A model aeroplane's motor controller, a 50 × 26 mm board of 40 g, has to stand on its long edge in the cooling air beside the battery. This part holds it there, stuck on by foam tape so that it can be peeled off. The board's back lies 21.5 mm from the centre plane and its lower edge 1 mm above a 2 mm plywood tray. The battery's strap reaches 18.7 mm from the centre plane. A slot for that strap, 17 to 21 mm out, runs along the tray from the rear and ends 10 mm behind the board's middle; ahead of that the tray is free to be cut for 40 mm. A hard nose-first landing at 20 g puts 8 N on the part. Make 1,500 a year.

Between the strap and the board's back there is 2.8 mm, so the mount must be a thin upright plate. Plywood 2 mm thick, cut by laser, leaves 0.8 mm for the foam tape and the gap to the strap. The tape must be a thin one of 0.5 mm, which leaves a gap of 0.3 mm; tape of 1 mm would push the plate 0.2 mm into the strap. The plate then stands 19 to 21 mm from the centre plane, and the tray's slots for its tabs must be cut there.

The plate is 54 × 27 mm, which backs the whole board with 2 mm to spare at each end. Two tabs, each 10 mm wide and 2 deep, drop through the tray and are glued. They sit 2 and 20 mm ahead of the plate's middle, not evenly about it, because the strap's slot runs under the rear part. The rear tab starts 7 mm ahead of the slot's end, so sound wood remains between them.

Two windows of 18 × 15 mm lighten the plate. The frame around them and the bar between them, 6 mm wide, remain for the tape.

The part in CadQuery (millimetres):

```python
"""Controller mount, drawn flat: x runs forward from the board's middle, y up from the tray's top, z from the board's side toward the battery."""

import cadquery as cq

PLY = 2
MOUNT_L, MOUNT_H, MOUNT_TABS, MOUNT_TAB_L = 54, 27, (2, 20), 10  # stands the controller on edge in the air stream

tabs = (
    cq.Workplane("XY")
    .pushPoints([(x, -PLY / 2) for x in MOUNT_TABS])
    .rect(MOUNT_TAB_L, PLY)
    .extrude(PLY)
)

windows = (
    cq.Workplane("XY", origin=(0, MOUNT_H / 2, 0))
    .rarray(MOUNT_L / 2 - 3, 1, 2, 1)
    .rect(18, 15)
    .extrude(PLY)
    .edges("|Z")
    .fillet(4)
)

mount = (
    cq.Workplane("XY")
    .box(MOUNT_L, MOUNT_H, PLY, centered=(True, False, False))
    .union(tabs)
    .cut(windows)
)

result = mount
```
